Foot and inner lining for the left flank of a 66 g hovering toy car. Left and right are as seen from the nose. Datum: x to the right, y to the tail, z up from the floor, origin midway between the four rotors.

- Fits against the inside of the shell (0.8 mm wall, surface supplied).
- Shell bosses, 3.2 mm across with 1.1 mm holes, end at (-55.5, -75.5, 11), (-58.8, -9.5, 13), (-65.6, 53.6, 15) and (-65.5, 71, 15).
- A fifth boss, 3.6 mm across, ends at (-43.5, 76.1, 14.2). A screw passes up through it.
- Must show black in the bumper slot (x -55 to -37, y -98 to -85) and behind the flank vents (y -88 to -64, z 3 to 16).
- Stay clear of the 55 mm blades at (-32.5, ±45), z 8 to 11.
- Load: a 10 N finger pushing inward at (-69, 71, 2).
- Indoor floors and carpet; 100,000 a year.

One piece has to be foot, black lamp and vent backing, so I make it a liner that follows the shell's inside with a 0.2 mm gap. It is injection moulded in black PP, 0.8 mm thick, which bends under a knock.

It touches the floor only at a front runner, from about y = -66 to -45, and at a rear foot behind y = 63. Between them the lower edge arches up.

The finger load acts 13 mm below the rear bosses and would fold a plain 0.8 mm wall. A rib at y = 66 and a 1.1 mm brace at y = 76 turn the foot into a channel, and a shelf at z = 15 ties the two together. Three of the five screws sit here.

The front cheek rises to just under the bumper's skin, and its lower edge at z = 11.3 draws the lamp in the slot. A cup in it takes the front boss. The foot will still give a few millimetres at 10 N, which a test has to confirm.

The part in CadQuery (millimetres):

```python
"""Left skid."""

import math
import cadquery as cq

ROTOR_Y = 45
PROP_D = 55
WALL = 0.8
DRAFT = 1.5
GAP = 0.2  # between mouldings that nest
CLEAR_D = 1.6
BOSS_D = 3.2
BASE = -4  # every form starts below the floor
TOP = 46  # and every cut from above starts here
SHELL_X = (0, 9, 16.5, 18.5, 20.5, 29, 36, 43)
SHELL_ROWS = [
    (-117.5, 23.5, (-9, -9, -9, -9, -9, -9, -9, -9), (47, -9), (51, -9), (55, -10), (58, -13), (60, -20), (62, -32)),
    (-112, 22.3, (1, 1, 1, 1, 1, 1, 1, 1), (47, 1), (51, 1), (54.5, 0.5), (57, -2), (59, -9), (61.5, -22)),
    (-106.5, 21, (10, 10, 10, 10, 10, 9.5, 9.5, 9.5), (47, 9.5), (51, 9.5), (54.5, 9.5), (57.5, 7), (60, 0), (63, -13)),
    (-102, 19.5, (16.5, 16.5, 16, 15.5, 15, 14, 14.5, 14.5), (47, 15), (51, 15.5), (55, 16), (59, 14), (62.5, 2), (65, -10)),
    (-95, 16, (17.5, 17.5, 17.5, 17, 15, 14.5, 15, 15), (47, 15), (51.5, 15.5), (56.5, 18), (61.5, 16.5), (65, 3), (67, -10)),
    (-85, 11, (19.5, 19.5, 19, 18.5, 15, 14.5, 15.5, 15), (48, 15), (53, 15), (58.5, 20), (64.5, 18.5), (68, 4), (69, -10)),
    (-74, 6, (22, 21.5, 21, 20.5, 15.5, 15, 15.5, 14.5), (49, 14), (56, 14), (61.5, 22), (67.5, 21), (69.5, 5), (70.5, -10)),
    (-60, 2, (24.5, 24, 23.5, 23, 20, 18, 17, 16), (50, 16), (58, 16.5), (64, 25), (70.5, 23.5), (71.3, 7), (72, -10)),
    (-46, 0, (27, 27, 26.5, 26, 26, 25, 24, 23), (50, 23), (59, 24), (66, 28), (71.5, 26), (72.3, 8), (73, -10)),
    (-33, 0, (28.5, 28.5, 28, 28, 28, 27.5, 27.5, 27.5), (50, 27.5), (59, 28), (66.5, 30), (71, 28), (72, 8), (73, -10)),
    (-22, 0, (29, 28.5, 28, 28, 28, 28, 28, 28), (50, 28.5), (58, 29), (65.5, 30), (70, 28), (71, 8), (72, -10)),
    (-14, 0, (28, 27.5, 27.5, 27.5, 27.5, 27.5, 27.5, 27.5), (50, 27.5), (56, 27.5), (61.5, 28), (66, 26.5), (67, 8), (68, -10)),
    (-8, 0, (26, 26, 26, 26, 26, 26, 26, 26), (49, 25.5), (54, 25.5), (59, 25), (63, 23.5), (64.5, 8), (66, -10)),
    (-1, 0, (23, 23, 23, 23, 23, 23.5, 23.5, 23), (49, 22.5), (55, 23), (60.5, 23.5), (64, 22), (65, 8), (66, -10)),
    (7, 0, (22, 22, 22, 22, 22, 22, 22, 22), (49, 22.5), (56, 23.5), (62, 24), (66, 22.5), (66.5, 8), (67.5, -10)),
    (15, 0, (22, 22, 22, 22, 22, 22, 22, 23), (49, 24), (56, 25), (63.5, 26), (67.5, 24.5), (68.3, 8), (69, -10)),
    (22, 0, (22, 22, 22, 22, 22, 22, 22.5, 24.5), (49, 30), (56, 30), (63.5, 30), (68, 28.5), (69, 9), (70, -10)),
    (29, 0, (22, 22, 22, 22, 22, 22, 22.5, 24.5), (49, 31.5), (56, 32.3), (63.5, 32.3), (68.3, 31.3), (69.2, 10), (70, -10)),
    (40, 0, (22, 22, 22, 22, 22, 22, 22.5, 24), (49, 30), (56.3, 31.5), (64.4, 31.7), (68.4, 31.2), (69.4, 10), (70.4, -10)),
    (57, 0, (16, 16, 16, 16, 16, 16, 16, 16), (50, 20.5), (57.5, 27.8), (64.5, 28.3), (68.6, 27.8), (69.7, 6), (70.7, -14)),
    (73.5, 0, (15.5, 15.5, 15.5, 15.5, 15.5, 15.5, 15.5, 15.3), (51.3, 16.6), (57.6, 23.4), (64.4, 25), (69, 24.5), (70.2, 1), (71.2, -20)),
    (79.4, 0, (15.5, 15.5, 15.5, 15.5, 15.5, 15.5, 15.5, 15.3), (51.3, 16.6), (57.6, 23.4), (62.3, 25), (67, 23.4), (68.6, 0), (69.7, -21)),
    (80.2, 0, (9, 9, 9, 9, 9, 9, 9, 9), (50.3, 10), (55.5, 14.5), (59.7, 15.5), (64, 13.5), (66, -8), (67, -29)),
    (80.7, 0, (-3, -3, -3, -3, -3, -3, -3, -3), (50.3, -3), (55.5, -1), (59.7, -1), (64, -3), (66, -22), (67, -42)),
    (81.2, 0, (-17, -17, -17, -17, -17, -17, -17, -17), (50.3, -17), (55.5, -17), (59.7, -17), (64, -19), (66, -37), (67, -56)),
]
DUCT_Z = 10
TAIL_EDGE = ROTOR_Y + PROP_D / 2 + 0.5  # the tail rail begins behind the blades and is their bumper
TAIL_Y, TAIL_Z = TAIL_EDGE + 3.1, 12  # middle of the shell's tail rail; lower edge of the brace inboard of the foot
SKID_CHEEK = [(39.6, -95.6, 0.5), (62, -100, 0), (78, -70, 0), (78, -58, 0), (66.5, -58, 2), (58.5, -69, 4), (51.5, -71.5, 3), (49, -83, 3), (38, -88, 1), (36.3, -92.3, 0.5)]
HAUNCH_Z = 15  # the skid's rear shelf, which is screwed to the haunch
SKID_TOP = [(-60, 9.9), (-30, 9.9), (-24, 13), (-5, 13), (14, 18.5), (44, 18.5), (48, HAUNCH_Z), (TAIL_Y + 0.2, HAUNCH_Z)]  # (y, z)
SKID_ARCHES = [[(-100, 2), (-69, 2), (-65, -1)], [(-46, -1), (-40, 4.5), (-28, 7.5), (-10, 8.5), (14, 14.5), (24, 14.5), (34, 11), (44, 7.5), (56, 6), (64, -1)]]  # (y, z)
LAMP_Z, LAMP_X = 11.3, 55  # lower edge and outer end of the headlamp
BRACE_T = 1.1  # the plate under the tail rail
LEG_Y, LEG_X = 66, (62, 64)  # a rib and the brace make a channel of the rear foot: where the rib stands, and their inner edge at the top and on the floor
HAUNCH_SHELF = [(63, 48.6, 1), (80, 48.6, 0), (80, TAIL_Y, 0), (57, TAIL_Y, 0), (58, 69, 6), (62, 58, 20)]  # ties the foot to the brace, clear of the blades
SKID_SHELF = [(62.2, -50, 6), (64.5, -57, 1), (80, -57, 0), (80, -32, 0), (64.5, -32, 1), (62.2, -39, 6)]  # stiffens the front runner
SEAM_Z = 31.6  # cheek and brace are drawn up to here, and the shell's skin trims them lower
ARCH_POSTS = [(0, TAIL_Y), (43.5, TAIL_Y), (-43.5, TAIL_Y)]
SKID_SCREWS = [(55.5, -75.5, 11), (58.8, -9.5, 13), (65.6, 53.6, HAUNCH_Z), (65.5, 71, HAUNCH_Z)]  # x, y and the foot of the shell's boss
TAIL_SEAT_Z = 14.2  # where the fifth boss ends, under the tail rail


def slope(degrees):
    return math.tan(math.radians(degrees))


def outline(corners, z=0, grow=0):
    """An anticlockwise polygon with round corners, moved outward by grow."""
    points, ends, edges = [cq.Vector(x, y, z) for x, y, _ in corners], [], []
    for k, (_, _, r) in enumerate(corners):
        a, b = (points[k] - points[k - 1]).normalized(), (points[(k + 1) % len(points)] - points[k]).normalized()
        turn = math.atan2(a.cross(b).z, a.dot(b))
        out = cq.Vector((a + b).y, -(a + b).x, 0).normalized()
        corner = points[k] + out * (grow / math.cos(turn / 2))
        radius = max(r + grow * math.copysign(1, turn), 0.2) if r else 0
        reach = radius * math.tan(abs(turn) / 2)
        ends.append((corner - a * reach, corner + b * reach, a))
    for k, (start, end, way) in enumerate(ends):
        edges.append(cq.Edge.makeLine(ends[k - 1][1], start))
        if corners[k][2]:
            edges.append(cq.Edge.makeTangentArc(start, way, end))
    return cq.Wire.assembleEdges(edges)


def prism(corners, z0, z1, draft=DRAFT, grow=0):
    """The outline at z0, drawn to z1; it narrows that way by the draft, and widens if the draft is negative."""
    ends = [outline(corners, z0, grow), outline(corners, z1, grow - abs(z1 - z0) * slope(draft))]
    return cq.Workplane(obj=cq.Solid.makeLoft(ends, True))


def oblong(x0, x1, y0, y1, r=0):
    return [(x0, y0, r), (x1, y0, r), (x1, y1, r), (x0, y1, r)]


def post(at, d, z0, z1, draft=1):
    """A round post or pin, d across at z0, that narrows toward z1 by the draft."""
    way = math.copysign(1, z1 - z0)
    height = abs(z1 - z0)
    return cq.Workplane(obj=cq.Solid.makeCone(d / 2, d / 2 - height * slope(draft), height, cq.Vector(*at, z0), cq.Vector(0, 0, way)))


def pin(at, d, z0, z1):
    return cq.Workplane("XY", origin=(*at, z0)).circle(d / 2).extrude(z1 - z0)


def slab(z0, z1, reach=150):
    return cq.Workplane("XY", origin=(0, 0, z0)).rect(2 * reach, 2 * reach).extrude(z1 - z0)


def along_x(profile, x0, x1):
    return cq.Workplane("YZ", origin=(x0, 0, 0)).polyline(profile).close().extrude(x1 - x0)


def along_y(profile, y0, y1):
    return cq.Workplane("XZ", origin=(0, y1, 0)).polyline(profile).close().extrude(y1 - y0)


def fin(start, end, thickness, z0, z1=TOP):
    """A rib between two points of the plan, this thick at z0, that thickens toward z1."""
    run = cq.Vector(*end, 0) - cq.Vector(*start, 0)
    rib = prism(oblong(0, run.Length, -thickness / 2, thickness / 2), z0, z1, -0.6)
    return rib.rotate((0, 0, 0), (0, 0, 1), math.degrees(math.atan2(run.y, run.x))).translate((*start, 0))


def blend(points, t):
    """The point at t on the cubic B-spline that is drawn toward these points."""
    last = len(points) - 3
    k = min(int(t), last - 1)
    knot = lambda i: min(max(k + i, 0), last)
    p = list(points[k:k + 4])
    for r in (1, 2, 3):
        for j in range(3, r - 1, -1):
            share = (t - knot(j - 3)) / (knot(j + 1 - r) - knot(j - 3))
            p[j] = tuple(u + share * (v - u) for u, v in zip(p[j - 1], p[j]))
    return p[3]


def sculpt(net, inset=0, floor=BASE):
    """The solid between the floor and a smooth skin over the net (its right half, row by row), inset by a wall."""
    fine = lambda line: [blend(line, i / 4) for i in range(4 * len(line) - 11)]
    run = lambda line, i: line[min(i + 1, len(line) - 1)] - line[max(i - 1, 0)]
    rows = [fine([(-x, y, z) for x, y, z in row[:0:-1]] + row) for row in net]
    grid = [[cq.Vector(*p) for p in fine(column)] for column in zip(*rows)]
    grid = [[p - run([c[j] for c in grid], i).cross(run(line, j)).normalized() * inset for j, p in enumerate(line)] for i, line in enumerate(grid)]
    skin = cq.Face.makeSplineApprox(grid, tol=0.04, minDeg=3, maxDeg=3)
    halves = slab(floor, 2 * TOP).val().split(skin).Solids()
    return cq.Workplane(obj=min(halves, key=lambda solid: solid.Volume()))


def body(inset=0):
    return sculpt([[(x, y + sweep * (x / 60) ** 2, z) for x, z in (*zip(SHELL_X, top), *flank)] for y, sweep, top, *flank in SHELL_ROWS], inset)


def moulding(form, room):
    """Each moulding is its form, as the upper half of the tool gives it, less the room that the lower half takes."""
    return form.cut(room)


def skid_form():
    (x, y, z), ear = SKID_SCREWS[0], ARCH_POSTS[1]
    brace = oblong(ear[0], 74, TAIL_Y - BRACE_T / 2, TAIL_Y + BRACE_T / 2)
    return (
        prism(SKID_CHEEK, BASE - 1, SEAM_Z, 1, 0.3)
        .union(along_x([(SKID_TOP[0][0], BASE - 1), *SKID_TOP, (SKID_TOP[-1][0] + 0.2, BASE - 1)], 53, 77))
        .union(prism(brace, HAUNCH_Z - 1, SEAM_Z, 0.6))
        .union(prism(brace, HAUNCH_Z - 1, BASE - 1, -0.55))
        .intersect(body(WALL + GAP))
        .cut(post((x, y), BOSS_D + 0.3, z, TOP, -1))  # cup for the shell's boss
        .cut(post(ear, BOSS_D + 0.6, TAIL_SEAT_Z, TOP, -1))
        .union(post(ear, BOSS_D + 0.5, TAIL_SEAT_Z, BASE + 2, -0.5))
    )


def skid_room():
    (x, y, z), (waist_x, waist_y, waist_z), ear = *SKID_SCREWS[:2], ARCH_POSTS[1]
    inboard = along_y([(30, BASE + 1), (LEG_X[1] + 0.5, BASE + 1), (LEG_X[0], TAIL_Z), (30, TAIL_Z)], LEG_Y - 3, TAIL_Y + 8)
    room = (
        body(2 * WALL + GAP)
        .cut(prism(HAUNCH_SHELF, HAUNCH_Z - WALL, HAUNCH_Z + 2, -1))
        .cut(fin((LEG_X[0] - 0.5, LEG_Y), (80, LEG_Y), WALL, -0.5, HAUNCH_Z + 1))
        .cut(post((x, y), BOSS_D + 0.3 + 2 * WALL, z - WALL, TOP, -1))
        .cut(prism(SKID_SHELF, SKID_TOP[0][1] - WALL, DUCT_Z + 1, -1))
        .cut(prism([(waist_x - 2.3, waist_y - 2.5, 2), (80, waist_y - 11, 0), (80, waist_y + 3.5, 0), (waist_x - 2.3, waist_y + 2.5, 2)], waist_z - WALL, waist_z + 1, -1))  # ear for the waist's screw
        .cut(prism(oblong(ear[0] - 4, 74, TAIL_Y - BRACE_T / 2 + 0.1, TAIL_Y + 6), BASE - 1, TOP, -0.6))
        .cut(pin(ear, BOSS_D + 1.6, BASE - 1, TOP))
        .union(slab(BASE, 0))
        .union(inboard)
    )
    for arch in SKID_ARCHES:
        room = room.union(along_x([(arch[0][0], BASE + 1), *arch, (arch[-1][0], BASE + 1)], 30, 90))
    room = room.union(prism(oblong(30, LAMP_X, -105, -85), BASE + 1, LAMP_Z, 2))
    for x, y, z in (*SKID_SCREWS, (*ear, TAIL_SEAT_Z)):
        room = room.union(pin((x, y), CLEAR_D, 0, z + 0.5))
    return room


def make_right_skid():
    return moulding(skid_form(), skid_room())


result = make_right_skid().mirror("YZ")
```
